- A foot button on a vacuum cleaner. The same piece serves twice: one works the power switch, the other frees the cord reel's brake.
- Datum: upper face of the collar's floor, z up.
- Collar: bore 43.0 mm at z 0, widening to 43.3 mm at its top, z 13.5. The floor is 2.5 mm thick, with two opposite windows 23 degrees wide, from radius 17.8 to 21.3 mm.
- Central guide: bore 8.2 mm at z -3 to 8.5 mm at z 13, outside 12.8 mm.
- Return spring: 16 mm outside, 1.1 N/mm, 32 mm free, standing on the floor round the guide.
- Switch plunger: 6.6 mm across, top at z -14.2, latches at 4 mm, bottoms at 6 mm.
- Brake lever: top at z -15.5, to be pushed down 4.5 mm. It must be free at rest.
- Trodden on in shoes; must not come out.
- 200,000 a year.

One stem length has to suit both jobs. Ending at z -13, it stands 2.5 mm clear of the brake lever and 1.2 mm clear of the plunger. A 7 mm stroke then moves the lever 4.5 mm and the plunger 5.8 mm, past its latching point and short of its end.

The skirt stops on the collar's floor after those 7 mm, so a heavy tread goes into the collar and not into the switch. The spring is 23.7 mm long at rest and gives about 9 N, rising to 17 N.

I mould the button in ABS, with a 42 mm skirt 2 mm thick. Two hooks pass through the windows and catch 0.8 mm under the floor. Their barbs stand outside the skirt, so the cavity half forms them without slides. The stem is cored from its end to 4.6 mm, too small for the plunger to enter.

The part in CadQuery (millimetres):

```python
"""Button. Its axis is z; the brief's datum, the upper face of the collar's floor, lies here at z = 178.5."""

import cadquery as cq

WALL = 2.5
THIN = 2
BUTTON_R = 21
BUTTON_TOP = 205
STROKE = 7
COLLAR_FLOOR = 178.5
BUTTON_UNDER = BUTTON_TOP - 2.8
STEM_Z = 165.5

under, skirt, z = BUTTON_UNDER, COLLAR_FLOOR + STROKE, COLLAR_FLOOR - WALL

profile = (
    cq.Sketch()
    .polygon([
        (0, BUTTON_TOP - 0.9),
        (9, BUTTON_TOP - 0.9),
        (BUTTON_R - 5.5, BUTTON_TOP),
        (BUTTON_R - 3.5, BUTTON_TOP),
        (BUTTON_R - 0.3, BUTTON_TOP - 3.2),
        (BUTTON_R, skirt),
        (BUTTON_R - THIN, skirt),
        (BUTTON_R - THIN - 0.3, under - 2),
        (BUTTON_R - 4.4, under),
        (0, under),
        (0, BUTTON_TOP - 0.9),
    ])
    .vertices(cq.selectors.NearestToPointSelector((9, BUTTON_TOP - 0.9, 0)))
    .fillet(50)
    .reset()
    .vertices(cq.selectors.NearestToPointSelector((BUTTON_R - 3.5, BUTTON_TOP, 0)))
    .fillet(2)
    .reset()
    .vertices(cq.selectors.NearestToPointSelector((BUTTON_R - 0.3, BUTTON_TOP - 3.2, 0)))
    .fillet(2)
    .reset()
)
button = cq.Workplane("XZ").placeSketch(profile).revolve(360, (0, 0, 0), (0, 1, 0))

# stem and hooks
base = cq.Workplane("XY", origin=(0, 0, STEM_Z))
stem = base.circle(7.6 / 2).extrude(under - STEM_Z, taper=-0.5)
bore = base.circle(4.6 / 2).extrude(under - STEM_Z, taper=0.5)

r = BUTTON_R
hook = (
    cq.Workplane("XZ")
    .polyline([
        (r, skirt),
        (r + 0.1, z),
        (r + 1.1, z),
        (r + 1.1, z - 0.8),
        (r - 0.2, z - 4),
        (r - 1.1, z - 4),
        (r - 1.4, skirt),
    ])
    .close()
    .revolve(20, (0, 0, 0), (0, 1, 0))
)

result = button.union(stem).cut(bore)
for angle in (90, 270):
    result = result.union(hook.rotate((0, 0, 0), (0, 0, 1), angle - 20 / 2))
```
